- Gives a thin sliding tube a threaded end, so that it can be screwed into an aluminium star.
- Datum: the end face that bears on the star.
- Tube: stainless, 14 mm bore, already ground to 15.8 mm outside. With the plug fixed in, its end enters a close bore in the star, so nothing may stand above the ground surface.
- Star: a flat floor with a 6.6 mm hole. An M6 screw reaches 11 or 12 mm past the datum and pulls with about 9 kN.
- The finished tubes of a set must be equal in length within 0.05 mm.
- Wet daily.
- 720 a year.

The star's close bore sets the head's size. At 15.4 mm across, the head and its weld lie below the tube's 15.8 mm ground surface, so the end still enters the bore. The head is 2 mm thick, which leaves stock to face a set of tubes to one length after welding.

Behind it a 13.7 mm spigot enters the 14 mm bore with 0.3 mm of play, enough for drawn tube. The plug is 12 mm long and threaded right through, so the M6 screw engages over at least 11 mm.

With the screw tight, the end face presses on the aluminium with 9,000 / 129 = 70 MPa, which 6061-T6 bears easily.

It is turned and tapped from bright 304 bar, the same steel as the tube it is welded to.

The part in CadQuery (millimetres):

```python
"""Tube plug."""

import cadquery as cq

LEAD = 0.5  # lead-in chamfer
TUBE_GAP = 0.3
OUTER_STOCK = 16
OUTER_WALL = 1
PLUG_HEAD = 2
PLUG_HEAD_D = 15.4  # it and its weld stay under the tube's running surface


r, spigot = PLUG_HEAD_D / 2, (OUTER_STOCK - TUBE_GAP) / 2 - OUTER_WALL
plug = (
    cq.Workplane("XY")
    .circle(r)
    .extrude(PLUG_HEAD)
    .faces("<Z")
    .edges()
    .chamfer(LEAD)
    .faces(">Z")
    .workplane()
    .circle(spigot)
    .extrude(12 - PLUG_HEAD)
    .faces(">Z")
    .edges()
    .chamfer(LEAD)
    .faces(">Z")
    .workplane()
    .hole(2 * 3)
)

result = plug
```
